A motor turns the crank of an exercise machine through a worm; we need the wheel that the worm drives.

1. The motor runs at 1,600 rpm and the crank at about 60.
2. The steel worm has two right-hand starts, module 1.5, 15 degrees of lead and polished flanks; its tip is 14.6 mm and its root 7.8 mm across. Along its axis, the gaps in its thread are 2.6 mm wide where they meet the wheel's pitch circle. Its axis lies 46.2 mm from the wheel's, at right angles.
3. The wheel sits on a knurled 28 mm steel hub, between a flange and a circlip 14 mm apart.
4. It goes in along its own axis, with the worm already in place.
5. Torque is 3.4 N m running and 6.8 N m at peak. A user who forces the crank back brings 17 N m.
6. The user must be able to turn the crank with the power off, and it must run quietly beside a patient.
7. It runs in lithium grease in a closed case.
8. 8,000 a year.

1,600 / 60 asks for about 26 to 1, so a two-start worm needs 52 teeth. At module 1.5 and 15 degrees that gives a pitch diameter of 80.75 mm, which meets the worm at 46.2 mm with 0.4 mm left at tips and roots.

Acetal runs quietly and with little friction on polished steel, which helps the crank to drive the motor back. The worst torque, 17 N m, puts 420 N on the teeth. I estimate 32 MPa there, to be tested.

The teeth cross the 14 mm face at 15 degrees and are not hollowed round the worm, so the wheel can slide into mesh along its axis. They are 2.36 mm thick at the pitch circle, 0.075 mm less than half the pitch, which leaves about 0.2 mm of backlash in the worm's 2.6 mm gaps.

The body is solid. Moulded that thick it could sink and form voids, so the blank is turned from rod and hobbed on its bore. The bore is 27.92 mm, for a press fit that the knurl bites into, with a 0.8 mm lead at one end.

CAD program (CadQuery, mm):

```python
"""Worm wheel."""

import math
import cadquery as cq

MODULE = 1.5
TEETH = 52
LEAD_ANGLE = 15
WHEEL_D = MODULE * TEETH / math.cos(math.radians(LEAD_ANGLE))
WHEEL_W, WHEEL_BACKLASH, WHEEL_GRIP, WHEEL_LEAD = 14, 0.15, 0.08, 0.8  # solid, and pressed on a knurl
WHEEL_HUB_D = 28


def sin(degrees):
    return math.sin(math.radians(degrees))


def cos(degrees):
    return math.cos(math.radians(degrees))


def tan(degrees):
    return math.tan(math.radians(degrees))


def polar(radius, degrees):
    return radius * cos(degrees), radius * sin(degrees)


def turned(*profile):
    """A body of revolution about Z through points (radius, z)."""
    return cq.Workplane("XZ").polyline(profile).close().revolve(360, (0, 0, 0), (0, 1, 0))


def tooth_outline(plane, turn):
    """The worm wheel's involute teeth in a section across its axis."""
    r = WHEEL_D / 2
    pressure = math.atan(tan(20) / cos(LEAD_ANGLE))
    involute = lambda angle: math.tan(angle) - angle
    half = lambda at: math.degrees((math.pi * r / TEETH - WHEEL_BACKLASH / 2) / 2 / r + involute(pressure) - involute(math.acos(r * math.cos(pressure) / at)))
    flank = (r - 1.25 * MODULE, r, r + MODULE)
    outline = plane.moveTo(*polar(flank[0], turn - 360 / TEETH + half(flank[0])))
    for k in range(TEETH):
        mid = turn + 360 * k / TEETH
        rise, fall = [polar(at, mid - half(at)) for at in flank], [polar(at, mid + half(at)) for at in reversed(flank)]
        outline = outline.lineTo(*rise[0]).threePointArc(*rise[1:]).lineTo(*fall[0]).threePointArc(*fall[1:])
    return outline.close()


twist, bore, side = math.degrees(WHEEL_W * tan(LEAD_ANGLE) / WHEEL_D), (WHEEL_HUB_D - WHEEL_GRIP) / 2, WHEEL_W / 2
wheel = tooth_outline(cq.Workplane("XY", origin=(0, 0, -side)), -twist).twistExtrude(WHEEL_W, 2 * twist)
wheel = wheel.cut(turned((0, -side), (bore + WHEEL_LEAD, -side), (bore, WHEEL_LEAD - side), (bore, side), (0, side)))

result = wheel
```
